The hinge axle for the joints of a prosthetic hand. Distances are from the joint's middle, along its axis.

1. Two aluminium lugs, each 2 mm thick, stand from 1.2 to 3.2 on either side, with 3.0 mm holes. The axle must not turn in them.
2. Two bronze bushes in the other part, bore 3.05 mm, lie from 3.25 to 6.25 on either side and turn on the axle.
3. In the fingers, the bushes sit in holes at least 4.5 mm wide, whose mouths lie 6.85 mm or more from the middle. The axle's ends must go into these and may stand out by 0.1 mm at most.
4. The far end is closed by an M1.6 x 3 screw with a 4 mm wafer head. Fitters hold the near end with a 1.5 mm hex key.
5. Worst load: 780 N across the axis, shared by both bushes.
6. Open to sweat and dust; swings through up to 105 degrees.
7. Nine a hand, 2,700 a year.

Each bush passes 390 N to a lug whose middle is 2.55 mm away. That bends the 3 mm axle to about 400 MPa where it is drilled for the screw. I choose 420 stainless, turned, hardened and ground: it carries that stress and gives the bushes a hard running face.

The pin is 3.02 mm for the first 5.3 mm under its head. That length passes the near bush with slight play and presses into the first lug. The rest is 2.98 mm, so it slides through the second lug and can be driven out again.

The grip length is 12.6 mm over bushes that span 12.5 mm, so tightening the screw never clamps the joint. The head, 4 x 0.6 mm, goes into the 4.5 mm hole and ends 6.9 mm from the middle, so it stands out by 0.05 mm at most. Its hex socket is 1.4 mm deep over a drilled centre, which gives the broach room for its chips.

The part in FreeCAD (millimetres):

```python
"""Pivot pin. It is pressed into the first lug, so only the bushes turn on it.

The origin is under the head and the shank points to +z; the joint's middle is at z = 6.3.
"""

import math

import FreeCAD as App
import Part
from FreeCAD import Vector

PIVOT_D = 3
OVERSIZE = 0.02
PIVOT_GRIP = 12.6
PIVOT_HEAD_D = 4
PIVOT_HEAD = 0.6
PIVOT_SEAT, PIVOT_SLIP = 5.3, 0.02  # a pivot pin is oversize this far from its head, and undersize beyond
PIVOT_KEY, KEY_PLAY, PIVOT_SOCKET, PIVOT_SOCKET_DRILL = 1.5, 0.04, 1.4, 2  # socket for a 1.5 mm hex key
PIVOT_TAP = (1.6, 3.8, 5)
EDGE = 0.2
PITCH = {1.6: 0.35, 2: 0.4, 3: 0.5, 8: 1.25}
UP = Vector(0, 0, 1)
DOWN = Vector(0, 0, -1)


def tapped(place, d, thread, drilled):
    """A tapped hole down from place: the thread at its major diameter, and the tap drill beyond it."""
    hole = Part.makeCylinder(d / 2, thread, place, DOWN)
    return hole.fuse(Part.makeCylinder((d - PITCH[d]) / 2, drilled, place, DOWN))


seat, shank = (PIVOT_D + OVERSIZE) / 2, (PIVOT_D - PIVOT_SLIP) / 2
head_end = Vector(0, 0, -PIVOT_HEAD)

pin = Part.makeCylinder(shank, PIVOT_GRIP)
pin = pin.multiFuse([
    Part.makeCylinder(seat, PIVOT_SEAT),
    Part.makeCylinder(PIVOT_HEAD_D / 2, PIVOT_HEAD, head_end, UP),
]).removeSplitter()
ends = [
    e for e in pin.Edges
    if isinstance(e.Curve, Part.Circle)
    and (abs(e.CenterOfMass.z + PIVOT_HEAD) < 1e-4 or abs(e.CenterOfMass.z - PIVOT_GRIP) < 1e-4)
]
pin = pin.makeChamfer(EDGE, ends)

pin = pin.cut(tapped(Vector(0, 0, PIVOT_GRIP), *PIVOT_TAP))

# a key holds it while its screw is turned
corner = (PIVOT_KEY + KEY_PLAY) / 2 / math.cos(math.pi / 6)
points = [
    Vector(corner * math.cos(i * math.pi / 3), corner * math.sin(i * math.pi / 3), -PIVOT_HEAD)
    for i in range(6)
]
socket = Part.Face(Part.makePolygon(points + points[:1])).extrude(Vector(0, 0, PIVOT_SOCKET))
pin = pin.cut(socket)
pin = pin.cut(Part.makeCylinder(PIVOT_KEY / 2, PIVOT_SOCKET_DRILL, head_end, UP))

result = pin.removeSplitter()
Part.show(result)
```
